A field machine on rails needs a bumper ahead of each front wheel, so that a steel stop at the rail's end meets the bumper and never the tyre; 60 are needed a year, for outdoor use in rain and sap. Measured from the wheel's axle, the tyre reaches 60 mm forward and is 40 mm wide, and the fork that carries the bumper has cheeks 70 mm apart outside, with front edges 23 mm ahead, and flat up to 66 mm above the axle. The stop is a plate reaching 130 mm above the axle and pushes with up to 360 N, and on one of each machine's two bumpers a 40 g sensor sits on the inboard side, on two 4.2 mm tapping screws 54 and 74 mm ahead of the axle and 59 mm above it.

The bumper has to wrap the wheel and take a push from the front, so I bend one flat bar of 5052, 25 × 4 mm, to a U. Bar needs no cut outline, and this alloy bends cold and welds to the fork.

Inside, the U is 70 mm wide and slides over the fork's cheeks. Its legs lap them by 20 mm, which gives room for the welds. The back's outer face stands 98 mm ahead of the axle, and its inner face leaves 34 mm to the tyre.

If the stop pressed on one point in the middle, 360 N over 74 mm between the legs would give 6.7 N m. On 25 × 4 mm that is 100 N/mm², about half of what the alloy bears before it yields.

The bends have a 10 mm inner radius. Two 3.3 mm pilot holes in one leg, 20 mm apart, take the sensor's screws.

The part in build123d (millimetres):

```python
"""Wheel guard. Its z looks forward and its y up. Its origin lies in the wheel's middle plane, 64 mm ahead of the axle and 59 mm above it.
GUARD_Y and FRONT_SENSOR_Y count to the rear, and the axle stands at -232 there."""

from math import atan2, copysign, cos, degrees, hypot, radians, sin, tan
from build123d import *

TAPPER_PILOT = 3.3
SIDES = (-1, 1)  # near, far
FORK_WIDE = 70
BAR_BEND = 3
GUARD_T = 4
GUARD_HIGH = 25
GUARD_Y = (-330, -235)
SENSOR_SCREWS = 20
FRONT_SENSOR_Y = -296
X = Vector(1, 0, 0)
Z = Vector(0, 0, 1)


def sind(a):
    return sin(radians(a))


def cosd(a):
    return cos(radians(a))


def tand(a):
    return tan(radians(a))


def polar(r, a):
    return r * cosd(a), r * sind(a)


def at(point, way=Z, across=None):
    """A place whose z points along way."""
    return Location(Plane(origin=point, z_dir=way, x_dir=across))


def walk(start, heading, steps, left=0):
    """The edges of a path, or of its parallel to the left. A step is a length, or (degrees to the left, radius)."""
    p, edges = Vector(*start), []
    normal = lambda a: Vector(-sind(a), cosd(a))
    for step in steps:
        if isinstance(step, tuple):
            r = copysign(step[1], step[0])
            centre = p + normal(heading) * r
            edges.append(Edge.make_three_point_arc(*[centre + normal(heading + step[0] * k) * (left - r) for k in (0, 0.5, 1)]))
            heading += step[0]
            p = centre - normal(heading) * r
        else:
            q = p + Vector(*polar(step, heading))
            edges.append(Edge.make_line(p + normal(heading) * left, q + normal(heading) * left))
            p = q
    return edges


def path_through(corners, radii):
    """Start, heading and steps of a path through corners that are rounded by radii."""
    headings = [degrees(atan2(b[1] - a[1], b[0] - a[0])) for a, b in zip(corners, corners[1:])]
    turns = [(b - a + 180) % 360 - 180 for a, b in zip(headings, headings[1:])]
    reach = [0, *(r * tand(abs(t) / 2) for t, r in zip(turns, radii)), 0]
    steps = []
    for k, (a, b) in enumerate(zip(corners, corners[1:])):
        steps += [hypot(b[0] - a[0], b[1] - a[1]) - reach[k] - reach[k + 1], *zip(turns[k:k + 1], radii[k:k + 1])]
    return corners[0], headings[0], steps


def band(path, right, left):
    """The face between two parallels of a path."""
    a, b = walk(*path, right), walk(*path, left)
    face = Face(Wire([*a, *b, Edge.make_line(a[0] @ 0, b[0] @ 0), Edge.make_line(a[-1] @ 1, b[-1] @ 1)]))
    return face if face.normal_at().Z > 0 else -face


def pad(face, low, high, plane=Plane.XY, mode=Mode.ADD):
    """Extrudes a face, drawn on plane, from low to high along the plane's normal."""
    extrude(plane.offset(low) * face, high - low, dir=plane.z_dir, mode=mode)


def section_pad(face, y0, y1, mode=Mode.ADD):
    """Extrudes a face, drawn in x and z, from y0 to y1."""
    pad(face, -y1, -y0, Plane.XZ, mode)


def holes(d, points, way=Z, depth=None):
    """Holes along way through everything, or to depth on each side of their points."""
    with Locations(*[at(p, way) for p in points]):
        Hole(d / 2, depth)


def u_path(wide, t, end, back):
    """The middle of a flat bar of thickness t, bent to a U that is wide outside; its legs reach from end to the inside of its back."""
    x, top = (wide - t) / 2, back + t / 2
    return path_through(((-x, end), (-x, top), (x, top), (x, end)), (BAR_BEND * t,) * 2)


GUARD_PATH = u_path(FORK_WIDE + 2 * GUARD_T, GUARD_T, FRONT_SENSOR_Y - GUARD_Y[1], FRONT_SENSOR_Y - GUARD_Y[0] - GUARD_T)

with BuildPart() as p:
    section_pad(band(GUARD_PATH, -GUARD_T / 2, GUARD_T / 2), -GUARD_HIGH / 2, GUARD_HIGH / 2)
    holes(TAPPER_PILOT, [(FORK_WIDE / 2, 0, s * SENSOR_SCREWS / 2) for s in SIDES], X, 2 * GUARD_T)

result = p.part
```
